A small toothed pulley drives a pump's output belt; 300 are needed a year.

- Belt: 2 mm pitch round-tooth, 12 mm wide. It turns a 64-tooth wheel at a quarter of this pulley's speed.
- Datum: the shaft's 8 mm shoulder, which the rear end meets. The belt runs from 0.7 to 12.7 mm.
- Shaft: a straight knurl of 5.12 mm for the first 6 mm, then 5.005 mm ground. The pulley slides on over the ground part.
- Front bearing: starts at 15.5 mm. Its inner ring is 8.5 mm across, and the pulley's front end is its shoulder.
- The belt is slipped on over the front end during assembly.
- Torque up to 0.19 N m, 1,000 rpm, both ways.

A quarter of 64 gives 16 teeth. Toothed aluminium bar of that size can be bought, so I saw it to length and turn the rest; no teeth are cut.

At the tooth roots the radius is only 4.08 mm, which leaves 1.56 mm of wall round the bore. A set screw there would have almost no thread and would lie in the belt's track. The shaft's knurl does the job instead: a reamed bore of 5.03 mm passes the ground seat with 0.025 mm to spare, centres on it, and is pressed over the knurl.

The pulley is 15.5 mm long and fills the space from shoulder to bearing. Its front end is turned down to a 7.5 mm nose, which touches only the bearing's 8.5 mm inner ring. A 45 degree cone joins the nose to the teeth and leads the belt on. The teeth stay full to 13.4 mm, past the belt's edge.

CAD program (CadQuery, mm):

```python
"""Pinion pulley. The output belt's small pulley, pressed on to the shaft's knurl; its nose is the front bearing's shoulder"""

import math
import cadquery as cq

MOTOR_PLATE_T = 4
BAY = 36
BEARING_PLATE_T = 5
X_BEARING_PLATE = MOTOR_PLATE_T + BAY
X_MOUNT = X_BEARING_PLATE + BEARING_PLATE_T
LEAD_IN = 0.3  # chamfer on the bore's rear end
BELT_PITCH = 2
BELT_LAND = 0.254
GROOVE_DEPTH, GROOVE_R, GROOVE_MOUTH = 0.76, 0.555, 1.3
PINION_TEETH = 16
X_FACE2 = 24
FACE2 = 13.4


def polar(radius, degrees, centre=(0, 0)):
    return (centre[0] + radius * math.cos(math.radians(degrees)), centre[1] + radius * math.sin(math.radians(degrees)))


def pitch_radius(teeth):
    return teeth * BELT_PITCH / (2 * math.pi)


def tip_radius(teeth):
    return pitch_radius(teeth) - BELT_LAND


B625 = (5, 16, 5, 8.5)
SHIM_625 = (10, 15.9, 0.5)  # bore, outside, thickness: DIN 988, keeps the inner ring off the mounting plate
X_FRONT_625 = X_MOUNT - SHIM_625[2] - B625[2]
PINION_BORE = 5.03
PINION_L, PINION_NOSE_D = X_FRONT_625 - X_FACE2, 7.5
PINION_CONE = tip_radius(PINION_TEETH) - PINION_NOSE_D / 2  # leads the belt on to the teeth


def half_section(points):
    """(radius, z) points as a closed outline to revolve about z."""
    return cq.Workplane("XZ").polyline(points).close()


def groove_points(teeth):
    """One pulley groove on +x: mouth, start of the round bottom, bottom, and the same mirrored."""
    tip = tip_radius(teeth)
    mouth = (math.sqrt(tip ** 2 - (GROOVE_MOUTH / 2) ** 2), -GROOVE_MOUTH / 2)
    flank = polar(GROOVE_R, -110, (tip - GROOVE_DEPTH + GROOVE_R, 0))
    return [mouth, flank, (tip - GROOVE_DEPTH, 0), (flank[0], -flank[1]), (mouth[0], -mouth[1])]


def pulley_stock(teeth, length):
    """A length of toothed aluminium bar."""
    a, b, c, d, e = groove_points(teeth)
    groove = (
        cq.Workplane("XY")
        .moveTo(*b)
        .threePointArc(c, d)
        .lineTo(*e)
        .lineTo(e[0] + 1, e[1])
        .lineTo(a[0] + 1, a[1])
        .lineTo(*a)
        .close()
        .extrude(length)
    )
    return (
        cq.Workplane("XY")
        .circle(tip_radius(teeth))
        .extrude(length)
        .polarArray(0, 0, 360, teeth)
        .eachpoint(lambda loc: groove.val().moved(loc), combine="cut")
    )


nose, tip = PINION_NOSE_D / 2, tip_radius(PINION_TEETH)
nose_cut = half_section(
    [(nose, PINION_L), (nose, FACE2 + PINION_CONE), (tip + 1, FACE2 - 1), (tip + 1, PINION_L)]
).revolve(360, (0, 0, 0), (0, 1, 0))

result = (
    pulley_stock(PINION_TEETH, PINION_L)
    .cut(nose_cut)
    .faces(">Z")
    .workplane(origin=(0, 0, 0))
    .hole(PINION_BORE)
    .faces("<Z")
    .edges("%CIRCLE")
    .filter(lambda e: abs(2 * e.radius() - PINION_BORE) < 1e-3)
    .chamfer(LEAD_IN)
)
```
